Behind the rear hatch of a drone, a satellite receiver with a built-in compass needs a level seat under the roof, pointing straight ahead, and the motor's arming button needs a firm seat in the right flank. The datum is the centre of the receiver's underside. The receiver measures 28 × 28 × 9 mm and weighs 12 g. The button has an 8 mm body, 14 mm long; its bezel seats 57 mm to the right, 17 mm aft and 5.5 mm below the datum, just proud of the body, whose wall has an 11.4 mm hole there. At the datum's height the body's inner walls are about 119 mm apart 19 mm ahead, and 103 mm apart 25 mm behind. A thumb presses the button with up to 30 N; landing puts 12 N on the receiver. Build 200 a year, as light as is practical.

Two jobs sit close together, so one printed PA12 part does both and needs no bracket between them.

A 1 mm floor, 44 mm long, spans the body from wall to wall. Its edge turns up into a rim 0.8 mm thick and 6 mm high, which gives the bond to both walls its area and stiffens the floor. A kerb 1.5 mm high surrounds the receiver with 0.2 mm of play on each side, so the compass lies square to the aircraft's axis when it is put back.

The button sits in an 11 mm boss that passes through the wall's 11.4 mm hole. Its bore is 8.2 mm, and its outer end carries the bezel, so the thumb's force goes into the shelf and not into the thin wall. The boss's top merges with the floor.

The floor carries little, so two windows of 32 × 22 mm and one of 16 × 16 mm under the receiver take out weight.

The model, in CadQuery:

```python
"""Receiver shelf. The arming button's boss stands through the right shell.

Drawn in the aircraft's frame: x aft from the nose, y to the right, z up from the propeller's axis.
The brief's datum, the centre of the receiver's underside, lies at (651, 0, 14).
"""

import math
import cadquery as cq

SIDES = (-1, 1)  # left, right
LEAD_IN = 0.4
HULL = [(24, 18.5, 18.5, -16, 0, 18.5, 2, 2), (31, 21, 21, -21, 0, 21, 2, 2), (40, 25, 25, -27, 0, 24.5, 2, 2.1), (60, 32, 30, -34, 0, 29, 2.2, 2.8),
        (110, 45, 41, -38, 1, 35.5, 2.4, 4), (160, 56, 48, -42, 3, 40, 2.5, 5), (225, 69, 55, -50, 6, 45, 2.5, 7), (300, 81, 65, -51, 8, 48, 2.6, 8),
        (350, 84.5, 67, -51, 8, 48, 2.7, 8), (420, 85, 67, -51, 6, 48, 2.7, 8), (480, 84.5, 65, -51, 3, 46.5, 2.7, 8), (540, 81, 58, -51, 0, 44, 2.6, 8),
        (630, 63, 46, -49, 2, 38, 2.5, 7), (700, 50, 37, -39, 4, 32.5, 2.5, 5), (775, 38, 29, -28, 6, 28, 2.5, 3.5), (890, 25, 22, -11, 9, 25, 2.5, 2.7),
        (980, 16, 15, -1, 12, 24, 2.5, 2.5), (1015, 12, 12, 3, 13, 23, 2.6, 2.6), (1056, 10, 10, 7, 14, 21, 2.8, 2.8)]
SHELL_WALL = 1
SHELL_DRAFT = 2
BOND = 0.18  # bond line on a shell's free inner face
LINER = SHELL_WALL + BOND  # depth of every frame below the skin
FRAME_WALL = 0.8
TRAY_T, TRAY_RIM = 1, 6
SHELF_X, SHELF_Z, RECEIVER_X, RECEIVER = (632, 676), 14, 651, (28, 28, 9)
BUTTON, BUTTON_D, BUTTON_L, BUTTON_BOSS = (668, 57, 8.5), 8, 14, 11  # arming button on the right flank: x, y, z of its bezel's seat


def tan(angle):
    return math.tan(math.radians(angle))


def polar(radius, angle):
    return radius * math.cos(math.radians(angle)), radius * math.sin(math.radians(angle))


def blend(rows, x):
    """The row at x, on curves that pass through the given rows and never overshoot them."""
    k = min(max(sum(r[0] <= x for r in rows) - 1, 0), len(rows) - 2)

    def rate(i):
        return [(v - u) / (rows[i + 1][0] - rows[i][0]) for u, v in zip(rows[i], rows[i + 1])]

    def slope(i):
        if i in (0, len(rows) - 1):
            return rate(max(i - 1, 0))
        return [2 * p * q / (p + q) if p * q > 0 else 0 for p, q in zip(rate(i - 1), rate(i))]

    h = rows[k + 1][0] - rows[k][0]
    t = (x - rows[k][0]) / h
    return [(1 + 2 * t) * (1 - t) ** 2 * a + t * (1 - t) ** 2 * h * p + t * t * (3 - 2 * t) * b + t * t * (t - 1) * h * q
            for a, b, p, q in zip(rows[k], rows[k + 1], slope(k), slope(k + 1))]


def skin_point(rows, x, angle, draft, depth=0):
    """A point of the right half of a section, from -90 (keel) to 90 (spine), at a depth below the skin."""
    if depth:
        p = skin_point(rows, x, angle, draft)
        along = skin_point(rows, x, min(angle + 0.1, 90), draft) - skin_point(rows, x, max(angle - 0.1, -90), draft)
        out = cq.Vector(0, along.z, -along.y).normalized()
        q = p - out * (depth * math.hypot(1, (skin_point(rows, x + 1, angle, draft) - p).dot(out)))
        return cq.Vector(x, 0, q.z) if abs(angle) == 90 else q
    _, wide, floor, bottom, mid, top, above, below = blend(rows, x)
    power, high = (above, top - mid) if angle >= 0 else (below, bottom - mid)
    c, s = (abs(v) for v in polar(1, angle))
    u, v = (w / (c ** power + s ** power) ** (1 / power) for w in (c, s))
    y = u * (wide if angle >= 0 else wide - (wide - floor) * v ** 1.5)
    return cq.Vector(x, y, mid + v * (high - math.copysign(y * tan(draft), high)))


def stations(start, end, count):
    """Places along a body, closer together toward its ends."""
    return [start + (end - start) * (1 - math.cos(math.pi * (0.06 + 0.88 * k / count)) / math.cos(0.06 * math.pi)) / 2 for k in range(count + 1)]


def body(rows, depth=0, draft=0, count=20):
    """A smooth solid along x through the rows."""
    wires = []
    for x in stations(rows[0][0], rows[-1][0], count):
        right = [skin_point(rows, x, 7.5 * k - 90, draft, depth) for k in range(25)]
        ends = [cq.Vector(0, 1, tan(draft)) * right[1].y, cq.Vector(0, -1, tan(draft)) * right[-2].y]
        wires.append(cq.Wire.assembleEdges([
            cq.Edge.makeSpline(
                [cq.Vector(x, side * p.y, p.z) for p in right],
                tangents=[cq.Vector(0, side * t.y, t.z) for t in ends],
                parameters=list(range(25)),
                scale=False,
            )
            for side in SIDES
        ]))
    return cq.Workplane(obj=cq.Solid.makeLoft(wires))


def hull(depth=0):
    return body(HULL, depth, SHELL_DRAFT, 40)


def tray_blank(x, top):
    """A floor from wall to wall, with a rim that is bonded to both shells."""
    length = x[1] - x[0]
    outer = cq.Workplane(origin=(x[0], 0, top - TRAY_T)).box(length, 200, TRAY_T + TRAY_RIM, centered=(False, True, False))
    inner = cq.Workplane(origin=(x[0] - 1, 0, top)).box(length + 2, 200, TRAY_RIM + 1, centered=(False, True, False))
    return hull(LINER).intersect(outer).cut(hull(LINER + FRAME_WALL).intersect(inner))


def windows(points, size, z, radius=4):
    """Rounded windows to cut through a floor."""
    return cq.Workplane(origin=(0, 0, z - 3)).pushPoints(points).rect(*size).extrude(3.5).edges("|Z").fillet(radius)


x, y, z = BUTTON
boss = cq.Solid.makeCylinder(BUTTON_BOSS / 2, 9, cq.Vector(x, y - 9, z), cq.Vector(0, 1, 0))

# A hole with a lead-in chamfer.
bore_d = BUTTON_D + 0.2
inward = cq.Vector(0, -1, 0)
bore = cq.Workplane(obj=cq.Solid.makeCylinder(bore_d / 2, BUTTON_L + 1, cq.Vector(x, y, z), inward)).union(
    cq.Solid.makeCone(bore_d / 2 + LEAD_IN + 0.1, bore_d / 2 - 0.1, LEAD_IN + 0.2, cq.Vector(x, y + 0.1, z), inward)
)

# kerb that points the compass ahead
kerb = (
    cq.Workplane(origin=(RECEIVER_X, 0, SHELF_Z))
    .rect(RECEIVER[0] + 2.4, RECEIVER[1] + 2.4)
    .rect(RECEIVER[0] + 0.4, RECEIVER[1] + 0.4)
    .extrude(1.5)
)

result = (
    tray_blank(SHELF_X, SHELF_Z)
    .union(boss)
    .cut(bore)
    .union(kerb)
    .cut(windows([(RECEIVER_X + 3, -32), (RECEIVER_X + 3, 32)], (32, 22), SHELF_Z))
    .cut(windows([(RECEIVER_X, 0)], (16, 16), SHELF_Z))
)
```
